A power converter in an underwater ROV's sealed hull loses up to about 95 W, and this part carries it and passes the heat to the hull's bare 100 mm aluminium bore, dry; 40 a year. The converter is 117 x 61 x 13 mm with M3 screws on 106.7 x 50.8 mm, and must end at least 18 mm below the hull's axis, screw heads included. Four shoulder screws, 4 mm across with M3 ends, hang from a tray above at 70 mm fore and aft and 12 mm to each side of the middle; a 6 mm spring round each pushes down with 15 N, the assembly slides in past sealing seats 102 mm across, and an M4 earth screw is wanted beside the converter.

Heat leaves best through a wide, close contact, so the underside is milled to the bore's own 50 mm radius, in 6061-T6 left bare. The four springs press it down with 60 N.

The flat top is 36.5 mm below the axis. With the converter and its 3 mm screw heads, the stack ends 20.5 mm below the axis. The bed is 13.5 mm thick in the middle, and 64 mm of width covers the converter.

At 156 mm long it leaves room beyond the converter's ends for the springs. Each shoulder screw stands in a 4 mm seat, 1.5 mm deep, above its M3 thread, so the screw stands upright on the bed and slides with it in the tray.

The converter's threads lie where the bed is still 6.6 mm thick. The M4 earth thread has 7.4 mm. The curved edges have 1 mm chamfers so that they don't scratch the sealing seats on the way in.

The model, in FreeCAD:

```python
"""Heat bed."""

import math

import FreeCAD as App
import Part
from FreeCAD import Vector

HULL_BORE = 50
BED_EARTH = (-68, 24)
BED_L = 156
BED_W = 64
BED_R = HULL_BORE
BED_TOP = -36.5
BED_EDGE = 1
BED_POSTS = [(x, y) for x in (-70, 70) for y in (-12, 12)]
PIN_D = 4
PIN_SEAT = 1.5
BRICK_HOLES = [(x, y) for x in (-53.35, 53.35) for y in (-25.4, 25.4)]


def through_hole(x, y, radius):
    return Part.makeCylinder(radius, BED_R + 1, Vector(x, y, -BED_R - 1))


x0 = -BED_L / 2
y0 = BED_W / 2
side_z = -math.sqrt(BED_R**2 - y0**2)

left = Vector(x0, -y0, side_z)
right = Vector(x0, y0, side_z)
arc = Part.Arc(left, Vector(x0, 0, -BED_R), right).toShape()
top = Part.makePolygon([right, Vector(x0, y0, BED_TOP), Vector(x0, -y0, BED_TOP), left])
profile = Part.Face(Part.Wire([arc] + top.Edges))
bed = profile.extrude(Vector(BED_L, 0, 0))

bed = bed.makeChamfer(BED_EDGE, [e for e in bed.Edges if isinstance(e.Curve, Part.Circle)])

bed = bed.cut([through_hole(x, y, 1.5) for x, y in BED_POSTS + BRICK_HOLES])
bed = bed.cut([
    Part.makeCylinder(PIN_D / 2, PIN_SEAT, Vector(x, y, BED_TOP - PIN_SEAT))
    for x, y in BED_POSTS
])
bed = bed.cut(through_hole(*BED_EARTH, 2))

result = bed
Part.show(result)
```
